- Closes the lower edge of a robot's bumper on the right, behind the side brush, and guides the bumper on the chassis.
- Datum: robot's centre, front -y, right -x; heights from the floor.
- Bumper: lower edge at 24.5, outer radius 174, wall 2.5, rear end at y = -6. Two 4.6 mm bosses with 1.6 mm pilots end at 24.5, at (-146.5, -82.9) and (-165.7, -29.2).
- Brush gateway: centred 44.5° right of the front, 66 mm wide at height 13.5 and 61 mm at 24.5.
- Chassis floor: heights 16 to 18. Its diamond slot, 4.6 mm wide, starts at (-160.8, -13) and allows 4 mm back and 2 mm to each side.
- Bottom cover: radius 156.8 about (0, 2.2).
- Brush arm: sweeps 61 mm round (-80, -120).
- Nothing lower than 12 mm. Takes knocks from furniture.
- 60,000 a year.

The bumper slides on from the front, so whatever hooks it to the chassis must be added afterwards from below. That is this strip's main task. Its 4.5 mm peg rises through the chassis slot to 18.5 mm, while its floor passes 0.5 mm under the chassis and keeps the bumper from lifting.

It is injection moulded in ABS with walls of about 2 mm. The outer face slopes in from 175 mm radius at the top to 172 mm at 13.5 mm height, so a low edge meets a slope.

The floor's inner edge is at 159 mm radius. That leaves 2.2 mm to the bottom cover for 2 mm of sideways travel. Toward the brush it is cut back 3.2 mm from the arm's sweep, of which 1.2 mm remains after such a blow.

Two hollow posts sink the screw heads well above the underside. Their 4.4 mm bores reach 170.5 mm radius, and this sets the foot of the outer face: at 172 mm it leaves 1.5 mm of wall outside them. With a foot at 169 mm, each bore would break out through it and leave a feather edge where furniture knocks, and the posts themselves would stand up to 0.7 mm out of the slope. The longer strip on the other side of the brush gateway has the same posts, so its designer is asked for the same 172 mm foot; the two then also match. The mould parts along the upper face.

The model, in CadQuery:

```python
"""Short strip."""

import math
import cadquery as cq

WALL = 2
DRAFT = 0.6
CORNER_R = 1  # inside corners between walls
CLEAR = {1.6: 1.8, 2: 2.3, 2.5: 2.8, 3: 3.3}
FLOOR_Z = 16  # underside of the chassis
FLOOR_TOP = FLOOR_Z + WALL
HEIGHT = 97.5
BODY_R = 175
BUMPER_Y = -6
BUMPER_SIDE = 2
STRIP_Z, STRIP_TOP, STRIP_R, STRIP_IN = 13.5, 24.5, 170, 159
NOTCH_ANGLE, NOTCH_FOOT, NOTCH_HEAD, NOTCH_Z = -44.5, 66, 58, 32
STRIP_SCREW_R = 168.3
FOOT_R = 172  # the underside ends here, 1.5 outside the bores for the screw heads
STRIP_SCREWS = [-60.5, -80]
GUIDE_PEG = (160.8, -13)  # the strips' pegs run in slots of the chassis
PEG_D = 4.5
PIVOT_PINION = (0.8, 16, 0)
BRUSH_IDLER = (0.8, 14, 0)
BRUSH_GEAR = (0.8, 20, 0)


def centres(a, b):
    return a[0] * (a[1] + b[1]) / 2


BRUSH_PIVOT, BRUSH_ANGLE, BRUSH_SWING = (-80, -120), 195, 55
IDLERS = 3  # an odd number turns brush and pivot pinion the same way, so that a fifth of the brush's torque acts on the arm
IDLERS_X = [centres(PIVOT_PINION, BRUSH_IDLER) + k * centres(BRUSH_IDLER, BRUSH_IDLER) for k in range(IDLERS)]
BRUSH_ARM = IDLERS_X[-1] + centres(BRUSH_IDLER, BRUSH_GEAR)
BRUSH_OUTLINE = [(0, 0, 11.5), (BRUSH_ARM, 0, 13)]


def around(angle, r, centre=(0, 0)):
    """The point r from centre, angle counted from +x."""
    return centre[0] + r * math.cos(math.radians(angle)), centre[1] + r * math.sin(math.radians(angle))


def on_rim(angle, r):
    """The point r from the robot's centre, angle counted from the front toward the left."""
    return around(angle - 90, r)


def facing(angle, r, z):
    """The upright plane that looks outward at that point of the rim."""
    return cq.Plane(origin=(*on_rim(angle, r), z), xDir=(*around(angle, 1), 0), normal=(*on_rim(angle, 1), 0))


def notch():
    """The side brush's gateway, as seen from outside."""
    return (
        cq.Workplane(facing(NOTCH_ANGLE, BODY_R + 1, 0))
        .polyline([(-NOTCH_FOOT / 2 - 1.5, STRIP_Z - 6), (NOTCH_FOOT / 2 + 1.5, STRIP_Z - 6), (NOTCH_HEAD / 2, NOTCH_Z), (-NOTCH_HEAD / 2, NOTCH_Z)])
        .close()
        .extrude(-30)
    )


def brush_sweep(grow):
    """The ground that the brush arm covers as it swings."""
    root, tip = BRUSH_OUTLINE[0][2] + grow, BRUSH_OUTLINE[1][2] + grow
    first, last = BRUSH_ANGLE - BRUSH_SWING, BRUSH_ANGLE
    middle, reach = (first + last) / 2, BRUSH_ARM + tip
    first_end, last_end = around(first, BRUSH_ARM, BRUSH_PIVOT), around(last, BRUSH_ARM, BRUSH_PIVOT)
    lean = math.degrees(math.acos((root - tip) / BRUSH_ARM))
    return (
        cq.Workplane("XY", origin=(0, 0, STRIP_Z))
        .moveTo(*around(first - lean, root, BRUSH_PIVOT))
        .lineTo(*around(first - lean, tip, first_end))
        .threePointArc(around(first - lean / 2, tip, first_end), around(first, reach, BRUSH_PIVOT))
        .threePointArc(around(middle, reach, BRUSH_PIVOT), around(last, reach, BRUSH_PIVOT))
        .threePointArc(around(last + lean / 2, tip, last_end), around(last + lean, tip, last_end))
        .lineTo(*around(last + lean, root, BRUSH_PIVOT))
        .threePointArc(around(middle + 180, root, BRUSH_PIVOT), around(first - lean, root, BRUSH_PIVOT))
        .close()
        .extrude(STRIP_TOP - STRIP_Z)
    )


def discs(d, points, z0, z1, draft=0):
    """Round posts from z0 to z1, narrowing on the way."""
    outline = cq.Workplane("XY", origin=(0, 0, z0)).pushPoints(points).circle(d / 2)
    return outline.extrude(z1 - z0, taper=draft) if draft else outline.extrude(z1 - z0)


screws = [on_rim(a, STRIP_SCREW_R) for a in STRIP_SCREWS]
section = [(STRIP_IN, STRIP_Z), (FOOT_R, STRIP_Z), (FOOT_R + 0.6, STRIP_Z + 1), (BODY_R, STRIP_TOP - 1), (BODY_R, STRIP_TOP), (BODY_R - 2.2, STRIP_TOP), (FOOT_R - 1.2, STRIP_Z + WALL), (STRIP_IN, STRIP_Z + WALL)]

band = (
    cq.Workplane("XZ")
    .polyline(section)
    .close()
    .revolve(90 + NOTCH_ANGLE, (0, 0, 0), (0, 1, 0))
    .rotate((0, 0, 0), (0, 0, 1), 180)
)
band = (
    band.edges("%CIRCLE")
    .filter(lambda e: abs(e.radius() - (FOOT_R - 1.2)) < 0.01)
    .fillet(CORNER_R)
)
band = band.intersect(cq.Workplane("XY").box(400, 200 + BUMPER_Y, HEIGHT, centered=False).translate((-200, -200, 0)))
band = band.cut(notch())
band = band.cut(brush_sweep(1.2 + BUMPER_SIDE).intersect(discs(2 * STRIP_R, [(0, 0)], STRIP_Z, STRIP_TOP)))

band = band.union(discs(7, screws, STRIP_Z + WALL, STRIP_TOP, DRAFT))
band = band.cut(discs(4.4, screws, STRIP_Z, STRIP_TOP - 1.5, DRAFT))
band = band.cut(discs(CLEAR[2], screws, STRIP_TOP - 1.5, STRIP_TOP))

peg = discs(PEG_D, [(-GUIDE_PEG[0], GUIDE_PEG[1])], STRIP_Z + WALL, FLOOR_TOP + 0.5).faces(">Z").edges().chamfer(0.3)
result = band.union(peg)
```
